A welding robot's tool flange and its bought collision sensor have different bolt patterns, and this part joins them, 200 a year. The flange has a Ø62 spigot 6 mm high, eight M4 threads on Ø56 with the first at 22.5°, and a Ø4 hole at 90°, 27 mm from the centre, for a pin that clocks the tool; the sensor has a Ø40 spigot 4 mm long and ten M5 screws on Ø86, the first at 18°, which reach 11 mm past its face. A cable coupling of Ø26 passes through the middle, the wrist can put 44 N m of bending and 30 N m of twist on the joint, and a 5 mm gauge key at 180° on the rim must find the axis's zero.

The sensor's screws lie outside the flange's spigot and the flange's screws lie inside it, so one flat disc can hold both patterns. It is Ø100 and 13 mm thick, turned from 6061-T6 to keep weight off the wrist, then drilled, tapped and anodised black.

A Ø62 recess, 4 mm deep, centres it on the flange. As the spigot is 6 mm high, the rim stays 2 mm clear and the disc bears on the spigot's end face only. A Ø40 bore takes the sensor's spigot and passes the coupling.

The M4 heads sink 4.5 mm, so the sensor sits flat over them, with 4.5 mm of metal left underneath. Bending adds about 4 × 44 / (8 × 0.056) = 390 N to the most loaded M4, which is small. The M5 threads go right through and give the screws 11 mm of engagement.

The pin's m6 shank is pressed in here, and its head slips into the flange's H7 hole. The head must be a diamond ground to g6, with its flats facing the centre and the rim: a round m6 one could be 0.012 mm too big for the hole, and would fight the spigot over the centring. A 5 mm slot in the rim takes the gauge key.

The part in CadQuery (millimetres):

```python
"""Torch adapter. Heights run outward from the wrist's bending axis: the flange's end face is at 92 and the sensor's face at 101."""

import cadquery as cq


def tight(d):
    """The hole for a pressed m6 dowel pin."""
    return round(0.998 * d, 2)


def zero_slot(angle, start, end, top, floor, wide=8):
    """A radial slot on one side of a joint: at the axis's zero a gauge key slides into it and its mate."""
    return (
        cq.Workplane("XY", origin=(0, 0, top))
        .center((start + end) / 2, 0)
        .slot2D(end - start + wide, wide)
        .extrude(floor - top)
        .rotate((0, 0, 0), (0, 0, 1), angle)
    )


FLANGE_OUT = 92
CLEAR = {3: 3.4, 4: 4.5, 5: 5.5, 6: 6.6, 8: 9, 10: 11, 12: 13.5}
FLANGE_SPIGOT = 62  # hollow tool flange: 62 h7, eight M4 on 56, pin 4 H7
ADAPTER_D, ADAPTER_FROM, ADAPTER_TO = 100, FLANGE_OUT - 4, 101
ADAPTER_BORE = 40
CHAMFER = 0.4
ADAPTER_ZERO = zero_slot(180, 50, 54, ADAPTER_FROM, FLANGE_OUT, 5)

# the blank: a ring with a seat for the flange's spigot
blank = (
    cq.Workplane("XY", origin=(0, 0, ADAPTER_FROM))
    .circle(ADAPTER_D / 2)
    .circle(ADAPTER_BORE / 2)
    .extrude(ADAPTER_TO - ADAPTER_FROM)
    .cut(
        cq.Workplane("XY", origin=(0, 0, ADAPTER_FROM))
        .circle(FLANGE_SPIGOT / 2)
        .extrude(FLANGE_OUT - ADAPTER_FROM)
    )
    .faces("<Z or >Z")
    .edges()
    .chamfer(CHAMFER)
)

result = (
    blank
    # screws to the tool flange
    .faces(">Z")
    .workplane(origin=(0, 0, ADAPTER_TO))
    .polarArray(56 / 2, 22.5, 360, 8)
    .cboreHole(CLEAR[4], 8, 4.5)
    # tool dowel
    .faces(">Z")
    .workplane(origin=(0, 0, ADAPTER_TO))
    .pushPoints([(0, 27)])
    .hole(tight(4))
    # sensor's threads
    .faces(">Z")
    .workplane(origin=(0, 0, ADAPTER_TO))
    .polarArray(86 / 2, 18, 360, 10)
    .hole(5)
    .cut(ADAPTER_ZERO)
)
```
